This box shelters a spindle motor's connections from coolant splashes. Measure back from the front screw row and up from the motor's flat seat: M4 threads lie 31 mm either side of centre at 0 and 36.5, phase leads rise at 20 through a grommet 14 mm across, a sensor cable at 38 through one of 15 x 9 mm, and the fan's 5.4 mm cable at 134.5, with a sealing grommet for a 9 mm hole. A 1.6 mm gap is needed for a gasket. The seat runs from 5.5 mm in front of the screw row to 46.5 behind it. Behind the seat the fan housing's collar is 0.7 mm high up to 68.5; then comes a 128.6 mm barrel whose axis lies 64.3 mm below the seat. The collar's upper M4 screws, 57.5 mm either side and 22.3 mm below the seat, must come out backward under the box. Room: 150 mm wide, back to 200, 70 mm high with the lid, which has M5 screws at 119 x 135 mm and a skirt 3 mm outside the box's walls. Inside go a 26 x 78 mm terminal block on two M4 screws 68 mm apart, a signal socket on two M3 screws 27 mm apart and three M4 earth screws. An M40 fitting with a 50 mm nut enters from the left, seen from the shaft. A hand may press 200 N on the rear edge. 20,000 a year.

The seat is short, so the box must overhang the fan housing. A380 die casting gives a stiff, earthed tub with 3 mm walls and all its pads in one piece.

The M40 fitting decides the shape. Its nut is 58 mm across the corners and won't fit above a flat floor within the height, so the left side drops 22.5 mm, to 19 mm below the foot, beside the round barrel and clears it by about 2 mm. The seat's face is parallel to the wall's inside, so fitting and nut both lie flat.

The hand's 200 N tips the box about its rear stops, 40.7 mm behind the front screws: 200 × 104 / 40.7 = 510 N, or 255 N a screw. A rib across the floor carries the overhang to the foot. Two screws sit on a lip in front, two inside.

Stops 1.6 mm high round the screws set the gasket's gap. Pads raise block, socket and earth screws to one height for tapping, and corner posts take the lid's M5 screws.

CAD program (CadQuery, mm):

```python
"""Terminal box.

The origin is midway along and across the box, on the foot's underside: 76 mm behind the front screw row and 1.6 mm above the motor's seat.
x runs to the right seen from the shaft, y back and z up. LEAD_AT, BOX_Y and the like count back from the motor's flange, with the front screw row at 219.5.
"""

import math
import cadquery as cq

LEAD_AT = 239.5
SIGNAL_AT = 257.5
FAN_LEAD_AT = 354
FAN_LEAD_HOLE = 9
BOX_Y, BOX_W, BOX_L, BOX_H = 295.5, 123, 139, 45
BOX_WALL, BOX_UNDERSIDE = 3, 3.5
FOOT_STOP = 1.6
FOOT_STOP_D = 8.4
LID_SCREWS, POST_D, POST_FOOT_D, POST_STEP = (119, 135), 11, 9, 25
LID_TAP, LID_DRILL, POST_CORE_D, POST_CORE_TOP = 10, 15, 6.8, 25
FOOT_W, FOOT_FRONT, FOOT_REAR = 78, 214.5 - BOX_Y, 265 - BOX_Y
LIP_T, SPOT_FACE_D = 3.7, 9
FOOT_SCREWS = [(x, y - BOX_Y) for y in (219.5, 256) for x in (-31, 31)]
ENTRY_D, ENTRY_Y, ENTRY_Z = 40.3, 32, 13  # takes a conduit fitting with an M40 gland thread to IEC 60423; the wall is flat for 58 round it, for a locknut of 50 across flats
ENTRY_SEAT_D, ENTRY_T = 48, 7  # the fitting's seat stands proud of the lid's skirt
SUMP_FRONT, SUMP_RAKE, SUMP_DEPTH, SUMP_FLAT, SUMP_TOP = 0.5, 9.5, 19, -47, -22
BOX_DRAFT, ROOM_DRAFT = 1, 1.3
FLOOR = BOX_UNDERSIDE + BOX_WALL
PAD_H, PAD_TAP, PAD_DRILL, FLOOR_RIB_H = 16, 8.7, 10.8, 8
BLOCK_AT = (-8, 9)
BLOCK_FIX = 68
PLUG_AT = (-47, -38)
PLUG_FIX = 27
EARTH_AT = (-42, -7)
SUPPLY_EARTH_AT = (47, 20)
FAN_EARTH_AT = (44, FAN_LEAD_AT - BOX_Y)
LEAD_WINDOW, SIGNAL_WINDOW = 16, (17, 10)


def slope(depth, angle):
    return depth * math.tan(math.radians(angle))


def core_draft(depth):
    """Degrees that an aluminium die casting needs on a core."""
    return 10 / math.sqrt(depth)


def drilled(size, tap, drill, depth):
    """A blind hole down from z = 0, threaded to the depth tap, with the point of its carbide drill."""
    return (
        cq.Workplane("XZ")
        .polyline([
            (0, 0), (size / 2, 0), (size / 2, -tap), (drill / 2, -tap),
            (drill / 2, -depth), (0, -depth - slope(drill / 2, 20)),
        ])
        .close()
        .revolve(360, (0, 0, 0), (0, 1, 0))
        .val()
    )


def core_pin(d, start, end, draft):
    """A round pin along z that narrows from d at start."""
    length = abs(end - start)
    return cq.Solid.makeCone(
        d / 2, d / 2 - slope(length, draft), length,
        cq.Vector(0, 0, start), cq.Vector(0, 0, end - start),
    )


def placed(points, shape):
    """A copy of the shape at each point."""
    return cq.Workplane("XY").pushPoints(points).eachpoint(lambda loc: shape.moved(loc), True)


POSTS = [(x * LID_SCREWS[0] / 2, y * LID_SCREWS[1] / 2) for x in (-1, 1) for y in (-1, 1)]
BLOCK_SCREWS = [(BLOCK_AT[0], BLOCK_AT[1] + side * BLOCK_FIX / 2) for side in (-1, 1)]
M4_PADS = [*BLOCK_SCREWS, EARTH_AT, SUPPLY_EARTH_AT, FAN_EARTH_AT]
PLUG_SCREWS = [(PLUG_AT[0], PLUG_AT[1] + side * PLUG_FIX / 2) for side in (-1, 1)]


def room_plan(inset):
    """The box's mouth, with its corners cut off by the posts."""
    x, y, cut = BOX_W / 2 - inset, BOX_L / 2 - inset, 4.8
    points = [(sx * a, sy * b) for sx, sy in ((1, 1), (-1, 1), (-1, -1), (1, -1)) for a, b in [(x, y - cut), (x - cut, y)][::sx * sy]]
    return cq.Sketch().polygon(points + points[:1]).vertices().fillet(2)


def box_body(inset):
    """The box's outside (inset 0) or its room: a drafted tub, deeper on the left behind the fan housing's collar, where the cable comes in."""
    under, deep, front = BOX_UNDERSIDE + inset, inset - SUMP_DEPTH, SUMP_FRONT + 0.7 * inset
    plan = room_plan(inset) if inset else cq.Sketch().rect(BOX_W, BOX_L)
    tub = (
        cq.Workplane("XY", origin=(0, 0, BOX_H))
        .placeSketch(plan)
        .extrude(deep - BOX_H, taper=ROOM_DRAFT if inset else BOX_DRAFT)
    )
    below_front = (
        cq.Workplane("YZ", origin=(-BOX_W, 0, 0))
        .polyline([(front, under), (front + SUMP_RAKE, deep - 1), (-BOX_L, deep - 1), (-BOX_L, under)])
        .close()
        .extrude(2 * BOX_W)
        .edges(cq.selectors.NearestToPointSelector((0, front, under)))
        .fillet(1.5)
    )
    below_right = (
        cq.Workplane("XZ", origin=(0, BOX_L, 0))
        .polyline([
            (SUMP_TOP - inset / 3, under), (SUMP_FLAT - inset / 3, deep),
            (SUMP_FLAT, deep - 1), (BOX_W, deep - 1), (BOX_W, under),
        ])
        .close()
        .extrude(2 * BOX_L)
    )
    return tub.cut(below_front).cut(below_right)


ENTRY_X = BOX_WALL - BOX_W / 2 + slope(BOX_H - ENTRY_Z, ROOM_DRAFT)


def entry_seat():
    """Its face is parallel to the inside of the wall, so that fitting and locknut both lie flat."""
    return (
        cq.Workplane(obj=core_pin(ENTRY_SEAT_D + 2 * slope(1, 5), 1 - BOX_WALL, -ENTRY_T, 5))
        .rotate((0, 0, 0), (0, 1, 0), 90 - ROOM_DRAFT)
        .translate((ENTRY_X, ENTRY_Y, ENTRY_Z))
    )


def entry_plug():
    """The cone that forms the cable opening, from outside the left wall."""
    reach, draft = 12, core_draft(ENTRY_T)
    return (
        cq.Workplane(obj=core_pin(ENTRY_D + 2 * slope(reach, draft), -reach, 2, draft))
        .rotate((0, 0, 0), (0, 1, 0), 90)
        .translate((ENTRY_X, ENTRY_Y, ENTRY_Z))
    )


def box_well():
    """The hollow in the floor over the foot."""
    front, rear = -BOX_L / 2 + BOX_WALL + 1.2, FOOT_REAR - 2.8
    return (
        cq.Workplane("XY", origin=(0, (front + rear) / 2, FLOOR))
        .placeSketch(cq.Sketch().rect(FOOT_W - 2 * 2.6, rear - front).vertices().fillet(2))
        .extrude(BOX_UNDERSIDE - FLOOR, taper=6)
    )


def lip_top(y):
    return LIP_T + slope(y - FOOT_FRONT, 2.8)


def box_foot():
    """It stands out in front as a lip, for two of its screws."""
    top, inside = LIP_T + 1, -BOX_L / 2 + 2
    above_lip = (
        cq.Workplane("YZ", origin=(-FOOT_W, 0, 0))
        .polyline([
            (FOOT_FRONT - 1, lip_top(FOOT_FRONT - 1)), (inside, lip_top(inside)),
            (inside, top + 1), (FOOT_FRONT - 1, top + 1),
        ])
        .close()
        .extrude(2 * FOOT_W)
    )
    return (
        cq.Workplane("XY", origin=(0, (FOOT_FRONT + FOOT_REAR) / 2, top))
        .placeSketch(cq.Sketch().rect(FOOT_W, FOOT_REAR - FOOT_FRONT).vertices().fillet(4))
        .extrude(-top, taper=3)
        .cut(above_lip)
    )


def box_casting():
    """Without the cable opening, which a slide forms."""
    casting = (
        box_body(0)
        .union(placed(POSTS, core_pin(POST_D, BOX_H, POST_STEP, 1.1)))
        .union(placed(POSTS, core_pin(POST_FOOT_D, POST_STEP, BOX_UNDERSIDE, 1.1)))
        .union(box_foot())
        .union(entry_seat())
        .cut(box_body(BOX_WALL))
    )
    # the well over the foot, and pads for block, plug and earth
    rib = (  # a rib carries the overhanging box from its side walls to the foot
        cq.Workplane("XY", origin=(0, BLOCK_SCREWS[0][1], FLOOR))
        .rect(BOX_W - 4, BOX_WALL)
        .extrude(FLOOR_RIB_H, taper=3.5)
    )
    casting = (
        casting.cut(box_well())
        .union(rib)
        .union(placed(M4_PADS, core_pin(9, FLOOR, PAD_H, 3.2)))
        .union(placed(PLUG_SCREWS, core_pin(7.2, FLOOR, PAD_H, 3.2)))
    )
    windows = (
        cq.Workplane("XY")
        .moveTo(0, LEAD_AT - BOX_Y)
        .circle(LEAD_WINDOW / 2)
        .moveTo(0, SIGNAL_AT - BOX_Y)
        .slot2D(*SIGNAL_WINDOW)
        .extrude(FLOOR, taper=5)
    )
    casting = (
        casting.cut(windows)
        .union(placed(FOOT_SCREWS, core_pin(FOOT_STOP_D, 0, -FOOT_STOP, 5)))
        .cut(placed(FOOT_SCREWS, core_pin(5.4, -FOOT_STOP, FLOOR - 1, 4.5)))
        .cut(placed([(0, FAN_LEAD_AT - BOX_Y)], core_pin(FAN_LEAD_HOLE + 0.5, BOX_UNDERSIDE, FLOOR, 5)))
    )
    # cored leads for the tapped holes
    return (
        casting.cut(placed(POSTS, core_pin(3.9, BOX_H, BOX_H - LID_DRILL + 1, 2.5)))
        .cut(placed(POSTS, core_pin(POST_CORE_D, -SUMP_DEPTH, POST_CORE_TOP, 2.1)))
        .cut(placed(M4_PADS, core_pin(3.1, PAD_H, PAD_H - PAD_TAP, 3.3)))
    )


spot_faces = (
    cq.Workplane("XY", origin=(0, 0, BOX_UNDERSIDE))
    .pushPoints(FOOT_SCREWS[:2])
    .circle(SPOT_FACE_D / 2)
    .extrude(2)
)

result = (
    box_casting()
    .cut(entry_plug())
    .cut(spot_faces)
    .cut(placed([(*p, BOX_H) for p in POSTS], drilled(5, LID_TAP, 4.2, LID_DRILL)))
    .cut(placed([(*p, PAD_H) for p in M4_PADS], drilled(4, PAD_TAP, 3.3, PAD_DRILL)))
    .cut(placed([(*p, PAD_H) for p in PLUG_SCREWS], drilled(3, PAD_TAP, 2.5, PAD_DRILL)))
)
```
